Inside the cast base of a welding robot, a bundle of wires 22 mm thick must be held firmly just before it turns up through the main axis. Beyond this point the wires twist whenever the robot turns; behind it they must lie still.

The only place to fix anything is the flat roof of the room. Two M6 cap screws come down through it, 22 mm apart, and stand 5 mm out of its underside. Take the midpoint between them as datum. The bundle runs parallel to the line of the screws, 35 mm to one side and 70 mm down. On that side the roof ends 52.5 mm from the screws, at a rough cast step that comes 8 mm down. In line with the screws, an earth bar begins 24 mm from the datum.

A bought clip holds it. The clip's flat foot lies 13 mm beyond the bundle's axis, and its M5 screw sits 20 mm above that axis. Allow 50 N of pull. It's dry but dusty in there. 200 a year.

The clip needs an upright face 48 mm from the screws, so the part is a simple angle: 4 mm S235, 40 mm wide, laser cut and bent once. One leg lies against the roof and the other hangs down, with the clip on its inner side.

The upright's back is 52 mm from the screws. With an inner bend radius of 5 mm it would clear the cast step by only 0.5 mm. A sand casting can stray by more than that, and the holes would then miss the screws. So the bend's inner radius is 12 mm. At the step's edge, 8 mm down, the rounding is 49.9 mm from the screws and has 2.6 mm to spare.

Nobody can hold a nut inside the base, so the roof leg itself is tapped M6 in two places. The screws stand out 5 mm and fill the 4 mm thread. The hanging leg is tapped M5, 50 mm below the roof, and ends level with the top of the bundle, so that no edge stands beside the wires.

The pull bends the upright by 50 x 70 = 3.5 N m. Over 40 x 4² / 6 = 107 mm³ that is 33 MPa. Sharp edges would cut insulation, so the part is tumbled; zinc plating then keeps rust out of the threads.

The part in build123d (millimetres):

```python
"""Trunk bracket. Z is up and the bundle runs along Y; the midpoint between the screws, on the roof's underside, is at (-146, 0, 136)."""

from build123d import *

ROOF_Z, ROOF_SCREW_X, ROOF_GRIP = 136, -146, 15  # height of the roof's underside, the line of the screws, and the roof's thickness under their heads
BRACKET_X, BRACKET_W, BRACKET_T, TRUNK_LOW = -98, 40, 4, 66
BRACKET_BEND = 12  # inner radius; so large that the rounding clears the cast step at the roof's end
TRUNK_D = 22
DOWN = (Align.CENTER, Align.CENTER, Align.MAX)
X, Y, Z = Vector(1, 0, 0), Vector(0, 1, 0), Vector(0, 0, 1)


def at(origin, z=Z, x=None):
    """A place whose z points the given way."""
    return Location(Plane(origin, x or (Y if abs(Vector(z).X) > 0.9 else X), z))


def up(places, by):
    return [p * Pos(0, 0, by) for p in places]


def grid(xs, ys, z=0):
    return [Pos(x, y, z) for x in xs for y in ys]


def both(v):
    return (-v, v)


def holes(places, d, depth):
    """Holes that go in against each place's z."""
    with Locations(*places):
        Cylinder(d / 2, depth, align=DOWN, mode=Mode.SUBTRACT)


def outline(points):
    """A face through the corners (x, y), or (x, y, radius) where they are rounded."""
    if sum(a[0] * b[1] - b[0] * a[1] for a, b in zip(points, [*points[1:], points[0]])) < 0:
        points = points[::-1]
    with BuildSketch(mode=Mode.PRIVATE) as plan:
        Polygon(*[p[:2] for p in points], align=None)
        for x, y, r in (p for p in points if len(p) == 3):
            fillet(plan.vertices().sort_by_distance((x, y, 0))[0], r)
    return plan.sketch


def folded(line, t, r):
    """The section of a sheet along a middle line with square bends, their inner radius r."""
    ways = [(Vector(b) - Vector(a)).normalized() for a, b in zip(line, line[1:])]
    sides = {1: [], -1: []}
    for k, point in enumerate(line):
        before, after = ways[max(k - 1, 0)], ways[min(k, len(ways) - 1)]
        turn = round(before.cross(after).Z)
        for side, corners in sides.items():
            p = Vector(point) + Z.cross(before + after if turn else before) * side * t / 2
            corners.append((p.X, p.Y, r if turn == side else r + t) if turn else (p.X, p.Y))
    return outline(sides[1] + sides[-1][::-1])


BRACKET_SCREWS, BASE_CLIP = grid([ROOF_SCREW_X], both(11), ROOF_Z + ROOF_GRIP), at((BRACKET_X, 0, TRUNK_LOW), -X, -Y)


def clip_screw(place, d):
    return place * Pos(0, d / 2 + 9, 0)


t = BRACKET_T
x, z = BRACKET_X + t / 2, ROOF_Z - t / 2
with BuildPart() as bracket:
    extrude(Plane.XZ * folded([(ROOF_SCREW_X - 10, z), (x, z), (x, TRUNK_LOW + 11)], t, BRACKET_BEND), BRACKET_W / 2, both=True)
    holes(up(BRACKET_SCREWS, -ROOF_GRIP), 6, t)
    holes([clip_screw(BASE_CLIP, TRUNK_D)], 5, t)

result = bracket.part
```
